A two-finger robot gripper needs a body that carries the pivots of its four links. Datum: the middle of the drive's flat front face, z toward the fingertips, y along the pivots. The pivots are 5 mm pins at x = ±14, z = 45 and x = ±30, z = 22; the links on them are 17.5 mm wide. From the drive come an M6 lead screw on the axis, up to z = 38, four M4 screws at x = ±17, y = ±14.5, and two 4 mm dowels at x = ±22 that stand out 4 mm. On the screw a slider, 29 x 17.5 mm, travels between z = 5.2 and 38.8. The opened fingers come down to z = 64. At full grip each outer pin is pressed toward the drive with 1.2 kN, and each inner pin is pulled away with 0.72 kN. Indoor use; 30 a year.

Links and slider move in one plane, so the body is a fork: two cheeks with a 17.8 mm slot between them, milled from aluminium 6061-T6. The slot is open at three sides, so a plain end mill runs through it. It leaves 0.15 mm beside each link, and its faces also guide the slider. Hard anodising keeps them from wearing.

Only 4 mm of base is left under the slot, since the slider comes down to 5.2. That is enough. The pins' forces add up to 950 N toward the drive, so gripping presses the palm onto its seat and doesn't load the screws.

The cheeks are 11.1 mm thick. They hold each pin at both ends, with 1200 / (2 x 11.1 x 5) = 11 MPa in the holes, and the M4 threads go 10 mm deep into them. Reamed holes take the dowels, which keep the slot true to the lead screw. The body is 74 mm wide at the outer pins, narrows toward the front, and ends at z = 52, 12 mm short of the fingers.

The part in build123d (millimetres):

```python
"""Palm."""

from dataclasses import dataclass
from build123d import *

Y = Vector(0, 1, 0)
Z = Vector(0, 0, 1)
SIDES = (-1, 1)
CUT = Mode.SUBTRACT
PITCH = {2: 0.4, 2.5: 0.45, 3: 0.5, 4: 0.7, 5: 0.8, 6: 1, 8: 1.25, 12: 1.5, 16: 1.5}
TAP_DRILL = {2: 1.6, 2.5: 2.05, 3: 2.5, 4: 3.3, 5: 4.2, 6: 5, 8: 6.8, 16: 14.5}
POINT = 0.3  # a 118 degree drill's point over its diameter


@dataclass(frozen=True)
class Bore:
    """A drilled hole: its mouth, its way in, and what follows the drill."""
    at: Vector
    way: Vector
    d: float
    depth: float
    tap: float = 0
    tap_depth: float = 0
    sink: float = 0
    blind: bool = False
    reamed: bool = False


def plain(spots, way, d, depth, **more):
    return [Bore(Vector(*p), way, d, depth, **more) for p in spots]


def tapped(spots, way, m, depth, blind=False):
    return plain(spots, way, TAP_DRILL[m], depth + 3 * PITCH[m] * blind, tap=m, tap_depth=depth, blind=blind)


def grid(x, y, z, centre=(0, 0)):
    return [Vector(centre[0] + i * x, centre[1] + j * y, z) for i in SIDES for j in SIDES]


PALM = (74, 40, 52)
PALM_BASE = 4
SLOT_W = 17.8
PIN_D = 5
PALM_SCREWS = (17, 14.5)
PALM_DOWELS = [(s * 22, 0, 0) for s in SIDES]
PALM_DOWEL_D = 4
INNER_PIVOT = Vector(14, 0, 45)
OUTER_PIVOT = Vector(30, 0, 22)
PALM_TAPS = tapped(grid(*PALM_SCREWS, 0), Z, 4, 10, True)
PALM_PINS = plain([(s * p.X, PALM[1] / 2, p.Z) for s in SIDES for p in (INNER_PIVOT, OUTER_PIVOT)], -Y, PIN_D - 0.02, PALM[1], reamed=True)


def block(x, y, z, mode=Mode.ADD):
    """A box between pairs of coordinates."""
    with Locations((sum(x) / 2, sum(y) / 2, sum(z) / 2)):
        Box(abs(x[1] - x[0]), abs(y[1] - y[0]), abs(z[1] - z[0]), mode=mode)


def both(half):
    return -half, half


def drill(bores):
    """Cuts holes; threads stand at their major diameter."""
    tools = []
    for b in bores:
        r, end = b.d / 2, b.depth + (0 if b.blind else 0.3)
        side = [(r, -0.5), (r, end)]
        if b.tap:
            side = [(b.tap / 2, -0.5), (b.tap / 2, b.tap_depth), (r, b.tap_depth), (r, end)] if b.blind else [(b.tap / 2, -0.5), (b.tap / 2, end)]
        if b.sink:
            side = [(b.sink / 2 + 0.5, -0.5), (r, b.sink / 2 - r), (r, end)]
        outline = Wire.make_polygon([(u, 0, v) for u, v in [(0, -0.5), *side, (0, end + POINT * b.d * b.blind)]])
        tools.append(Plane(b.at, z_dir=b.way) * Solid.revolve(Face(outline), 360, Axis.Z))
    add(tools, mode=CUT)


def palm_sketch():
    x, z = PALM[0] / 2, PALM[2]
    with BuildSketch(Plane.XZ) as sketch:
        Polygon((5 - x, 0), (x - 5, 0), (x, 10), (x, 32), (19, z), (-19, z), (-x, 32), (-x, 10), align=None)
        fillet(sketch.vertices().filter_by(lambda v: v.Y > 1), 6)
    return sketch.sketch


def palm_back_holes():
    return PALM_TAPS + plain([(0, 0, 0)], Z, 8, PALM_BASE) + plain(PALM_DOWELS, Z, PALM_DOWEL_D + 0.03, PALM_BASE, reamed=True)


with BuildPart() as palm:
    extrude(palm_sketch(), PALM[1] / 2, both=True)
    block(both(PALM[0]), both(SLOT_W / 2), (PALM_BASE, PALM[2]), CUT)
    drill(PALM_PINS + palm_back_holes())

result = palm.part
```
